One turn of this shaft moves an indexing table's plate by one of 12 stations, then locks it. Datum: x along the shaft from the plate's axis, which passes 94 mm beside it.
- Plate: twelve 32 mm rollers on a 105 mm radius, 42.5 to 62.6 mm above the shaft's axis; their retainers reach down to 38.5.
- Step: 128 kg m² in 1.1 s at most, at 50.5 rpm. The motor, geared 33.3:1, starts and stops while the plate rests.
- Locked, power off: 600 N m without play, 5.92 kN on one roller.
- Needles: 55 mm at x -133 to -113, 40 mm at 144 to 164. Seal: 50 mm at -146 to -138.
- Gear: 50 mm bore, x 115 to 140, key 8x7x20. Collar: 35 mm bore, up to 180, then nut M35x1.5.
- Sensor lobe at x -148: two M5, 18 mm apart, and a 4 mm dowel 12 mm off the axis, which reaches 6 mm into the shaft.
- It enters through a 124 mm bore, and runs in oil.
- 400 a year.

A rib round the shaft does both jobs. For 300° it winds as a spiral with a modified sine law, which takes 300 / 303 = 0.99 s. For 60° it runs straight, giving the motor 5.5 turns to start and stop. Two rollers then straddle it, and torque on the plate only pushes along the shaft, which can't turn it.

The rollers stand 54.4 mm apart, so the rib is 22.4 mm thick. Each bearing flank presses 0.005 mm into its roller to remove play. Outside their working angles the flanks fall back 0.1 mm, so that no roller touches both walls of its groove.

The rib's 120 mm passes the 124 mm bore; the 75 mm core clears the retainers by 1 mm.

The rollers press on the rib along narrow lines, so its flanks must be hard. 31CrMoV9 is turned, milled on five axes and nitrided, which distorts it little. Seats and dwell are then ground, and the spirals lapped.

CAD program (CadQuery, mm):

```python
"""Barrel cam, built along z, which counts as the brief's x does.
Here +y points up to the rollers, and the plate's axis passes at x = 94."""

import math
import cadquery as cq

STATIONS = 12
STEP = 360 / STATIONS
DWELL = 60  # degrees of the cam in which the plate is locked
CAM_Y = -94
PRESS = 0.03
SLIP = 0.03
PITCH = {4: 0.7, 5: 0.8, 6: 1, 8: 1.25}
BREAK, INSIDE_R, LEAD_IN = 0.3, 0.5, (0.5, 1.5)  # broken edge, inside radius, lead-in across and along a seat
UNDERCUT, UNDERCUT_SIZES = "undercut", (2.5, 0.3, 0.6, 15)  # DIN 509 E0.6x0.3: width, depth, radius, run-out angle
CENTRE_A4 = (4, 8.5, 7.4)
FOLLOWER_R = 105
ROLLER_D = 32
CAM_D, CAM_ROOT_D, CAM_X, CAM_BODY_X = 120, 75, (-148, 192), (-104, 109)
CAM_FLANGE_D, CAM_FLANGE_R, CAM_FLANGE_EDGE = 100, 10, 1  # behind the gear, with its blend and chamfer
RIB_END = 460  # the rib winds so many degrees each way from its middle
RIB_PRELOAD = 0.005  # in the dwell and all through the index, each bearing flank presses so far into its roller, with about 500 N
RIB_BEARS, RIB_RELIEF = (-130, 280), (50, 0.1)  # a flank bears between these angles; beyond them it falls back, over so many degrees and so far
RIB_LEAD, RIB_ROOT_R, RIB_CHAMFER = (50, 0.4), 2.3, 0.5  # over its last degrees each flank falls back so much more, to take the roller in
CAM_SEAL = (50, 68, 8)
CUP = (55, 63, 20)
CUP_X = -133
CAM_GEAR_X, CAM_GEAR_BORE, CAM_KEY, CAM_KEY_X = (115, 140), 50, (8, 7, 20), 128  # DIN 6885 has no key 14x9 as short as this hub
CAM_CAGE, CAM_CAGE_X = (40, 48, 20), 144
COLLAR_X, COLLAR_HUB_D, NUT, NUT_PITCH = (167, 180), 45, (35, 52, 9), 1.5
THREAD_RELIEF = (32.7, 5.2)  # DIN 76 A: diameter, width
LOBE_SCREWS = [(0, -9), (0, 9)]
LOBE_TAP_DEPTH = 10
LOBE_DOWEL, LOBE_DOWEL_AT, LOBE_DOWEL_WAY = (4, 12), (12, 0), 4.2  # pressed into the sensor lobe, it lets that go on one way only
KEYWAY = {5: (3, 2.3, 0.4), 6: (3.5, 2.8, 0.4), 8: (4, 3.3, 0.4)}


def polar(r, angle):
    return r * math.cos(math.radians(angle)), r * math.sin(math.radians(angle))


def revolved(*points):
    """A closed outline of (radius, z) or (radius, z, fillet), revolved about z."""
    outline = [point[:2] for point in points]
    sketch = cq.Sketch().polygon(outline + outline[:1])
    for r, z, radius in [point for point in points if len(point) == 3]:
        sketch = sketch.reset().vertices(cq.selectors.NearestToPointSelector((r, z, 0))).fillet(radius)
    return cq.Workplane("XZ").placeSketch(sketch.reset()).revolve(360, (0, 0, 0), (0, 1, 0))


def turned(*corners):
    """The outline of a turned piece from its square corners, anticlockwise: (radius, z, how the corner is finished).
    A size chamfers an outside corner and rounds an inside one, a pair of sizes is a lead-in, and UNDERCUT relieves a ground seat."""
    points = []
    for before, (r, z, how), after in zip(corners[-1:] + corners[:-1], corners, corners[1:] + corners[:1]):
        back, on = (cq.Vector(other[0] - r, other[1] - z).normalized() for other in (before, after))
        across, along = round(back.x + on.x), round(back.y + on.y)
        if how == UNDERCUT:
            width, depth, radius, angle = UNDERCUT_SIZES
            floor = r - across * depth
            new = [(r, z + along * width), (floor, z + along * (width - depth / math.tan(math.radians(angle)))), (floor, z, radius)]
        elif not how:
            new = [(r, z)]
        elif back.cross(on).z > 0:
            new = [(r, z, how)]
        else:
            wide, long = how if isinstance(how, tuple) else (how, how)
            new = [(r, z + along * long), (r + across * wide, z)]
        points += [point for point in (new if abs(back.y) > abs(back.x) else new[::-1]) if not points or math.dist(point[:2], points[-1][:2]) > 1e-6]
    return points


def turned_shaft(start, *steps):
    """The outline of a stepped shaft. A step is (diameter, finish of its first corner, up to z, finish of its last corner)."""
    corners, z = [(0, start, 0)], start
    for d, first, end, last in steps:
        corners += [(d / 2, z, first), (d / 2, end, last)]
        z = end
    return turned(*corners, (0, z, 0))


def bored(d, depth, lead):
    """The room of a seat that goes down from z = 0, with a chamfer at its mouth."""
    return revolved((0, 0), (0, -depth), (d / 2, -depth), (d / 2, -lead), (d / 2 + lead, 0))


def tapped(d, depth):
    """The room of a blind tapped hole, drilled three pitches deeper than its thread."""
    drill, drill_depth = round(d - PITCH[d], 1), depth + 3 * PITCH[d]
    return revolved((0, 0), (0, -drill_depth - 0.3 * drill), (drill / 2, -drill_depth), (drill / 2, -depth), (d / 2, -depth), (d / 2, 0))


def centre_hole(d, mouth, depth):
    """The room of a centre hole of 60 degrees that goes down from z = 0."""
    cone = (mouth - d) / 2 / math.tan(math.radians(30))
    return revolved((0, 0), (0, -depth - 0.3 * d), (d / 2, -depth), (d / 2, -cone), (mouth / 2, 0))


def ends(start, end):
    """The two ends of a shaft, each with its z pointing out."""
    return cq.Workplane(cq.Plane((0, 0, start), (-1, 0, 0), (0, 0, -1))), cq.Workplane("XY", origin=(0, 0, end))


def key_seat(key, d, middle):
    """The room of a milled key seat on the +x side of a shaft."""
    width, height, length = key
    return cq.Workplane("YZ", origin=(d / 2 - KEYWAY[width][0], 0, middle)).slot2D(length, width, 90).extrude(height)


def plate_angle(cam_angle):
    """The plate's turn for a turn of the cam from the middle of a dwell: the modified sine law."""
    turns, rest = divmod(cam_angle, 360)
    u = math.pi * min(max((rest - DWELL / 2) / (360 - DWELL), 0), 1)
    if math.pi / 8 < u < 7 * math.pi / 8:
        rise = 2 + u - 9 / 4 * math.sin((math.pi + 4 * u) / 3)
    else:
        rise = (4 if u > math.pi / 2 else 0) + u - math.sin(4 * u) / 4
    return STEP * (turns + rise / (4 + math.pi))


def rib_flank(cam_angle, r, side):
    """Where the rib's flank lies along the cam, at radius r of the section that is on top at cam_angle:
    the nearest that the roller on that side (-1 or 1) comes while the section passes it."""
    def roller_edge(angle):
        swing = math.radians(min(max(plate_angle(angle) + side * STEP / 2, -1.5 * STEP), 1.5 * STEP))
        aside = CAM_Y + FOLLOWER_R * math.cos(swing) - r * math.sin(math.radians(angle - cam_angle))
        chord = (ROLLER_D / 2) ** 2 - aside ** 2
        return side * FOLLOWER_R * math.sin(swing) - math.sqrt(chord) if chord > 0 else math.inf

    nearest = cam_angle
    for step in (5, 0.5, 0.05):
        nearest = min([nearest + step * k for k in range(-10, 11)], key=roller_edge)
    return side * roller_edge(nearest)


def rib_relief(cam_angle, side):
    """How far a flank stands back from its roller. The rib is always held from both sides, yet no roller touches both walls of its groove."""
    def eased(past, ramp):
        return math.sin(math.pi / 2 * min(max(past, 0) / ramp, 1)) ** 2

    (first, last), (ramp, relief), (lead_ramp, lead) = RIB_BEARS, RIB_RELIEF, RIB_LEAD
    idle = relief * eased(max(first - side * cam_angle, side * cam_angle - last), ramp)
    return idle + lead * max(1 - (RIB_END - abs(cam_angle)) / lead_ramp, 0) ** 2 - RIB_PRELOAD


def rib_side(cam_angle, side):
    """One side of the rib's section from inside the shaft to beyond the tip: root radius, flank, chamfer."""
    foot, tip = CAM_ROOT_D / 2 + 0.9 * RIB_ROOT_R, CAM_D / 2 - RIB_CHAMFER
    radii = [foot + (tip - foot) * k / 4 for k in range(5)]
    flank = [cq.Vector(*polar(r, 90 - cam_angle), rib_flank(cam_angle, r, side) - side * rib_relief(cam_angle, side)) for r in radii]
    outward, aside = cq.Vector(*polar(1, 90 - cam_angle), 0), cq.Vector(0, 0, side)
    root = [flank[0] + aside * (RIB_ROOT_R - along) - outward * down for along, down in (polar(RIB_ROOT_R, 90), polar(RIB_ROOT_R, 45))]
    return [cq.Edge.makeSpline([*root, flank[0]], parameters=[0, 1, 2]), cq.Edge.makeSpline(flank, parameters=radii),
            cq.Edge.makeLine(flank[-1], flank[-1] + (outward - aside) * (3 * RIB_CHAMFER))]


def rib_section(cam_angle):
    low, high = rib_side(cam_angle, -1), rib_side(cam_angle, 1)
    return cq.Wire.assembleEdges([*low, cq.Edge.makeLine(low[-1].endPoint(), high[-1].endPoint()),
                                  *high[::-1], cq.Edge.makeLine(high[0].startPoint(), low[0].startPoint())])


def cam_outline():
    """The shaft under the rib."""
    (relief_d, relief_w), thread_x = THREAD_RELIEF, COLLAR_X[1] - 1
    return turned_shaft(CAM_X[0], (CAM_SEAL[0], (1, 2.5), CUP_X - 2, UNDERCUT), (CUP[0], LEAD_IN, CAM_BODY_X[0], UNDERCUT),
                        (CAM_ROOT_D, 1, CAM_BODY_X[1], CAM_FLANGE_R), (CAM_FLANGE_D, CAM_FLANGE_EDGE, CAM_GEAR_X[0], 0.5),
                        (CAM_GEAR_BORE + PRESS, UNDERCUT, CAM_GEAR_X[1], (BREAK, 1)),
                        (COLLAR_HUB_D, INSIDE_R, CAM_CAGE_X - BREAK, BREAK), (CAM_CAGE[0], INSIDE_R, CAM_CAGE_X + CAM_CAGE[2], (BREAK, 1)),
                        (NUT[0] - SLIP, INSIDE_R, thread_x - relief_w, BREAK), (relief_d, 0.8, thread_x, 0),
                        (NUT[0], ((NUT[0] - relief_d) / 2, 2), CAM_X[1], NUT_PITCH))


# The rib runs between its rollers without play, and both flanks are finished after nitriding.
# The dwell is ground; the spirals are lapped, as the shop has no cam grinder
rib = cq.Solid.makeLoft([rib_section(angle) for angle in range(-RIB_END, RIB_END + 1, 5)])
blank = cq.Workplane("XY", origin=(0, 0, CAM_BODY_X[0])).circle(CAM_D / 2).extrude(CAM_BODY_X[1] - CAM_BODY_X[0])
cam = (
    cq.Workplane(obj=rib)
    .intersect(blank)
    .union(revolved(*cam_outline()))
    .cut(key_seat(CAM_KEY, CAM_GEAR_BORE, CAM_KEY_X))
)

centre = centre_hole(*CENTRE_A4).val()
for end in ends(*CAM_X):
    cam = cam.cut(end.eachpoint(lambda loc: centre.moved(loc), useLocalCoordinates=True))

lobe_end = ends(*CAM_X)[0]
screw_hole = tapped(5, LOBE_TAP_DEPTH).val()
dowel_hole = bored(LOBE_DOWEL_WAY, LOBE_DOWEL[1] / 2 + 1, BREAK).val()
cam = cam.cut(lobe_end.pushPoints(LOBE_SCREWS).eachpoint(lambda loc: screw_hole.moved(loc), useLocalCoordinates=True))
cam = cam.cut(lobe_end.pushPoints([LOBE_DOWEL_AT]).eachpoint(lambda loc: dowel_hole.moved(loc), useLocalCoordinates=True))

result = cam
```
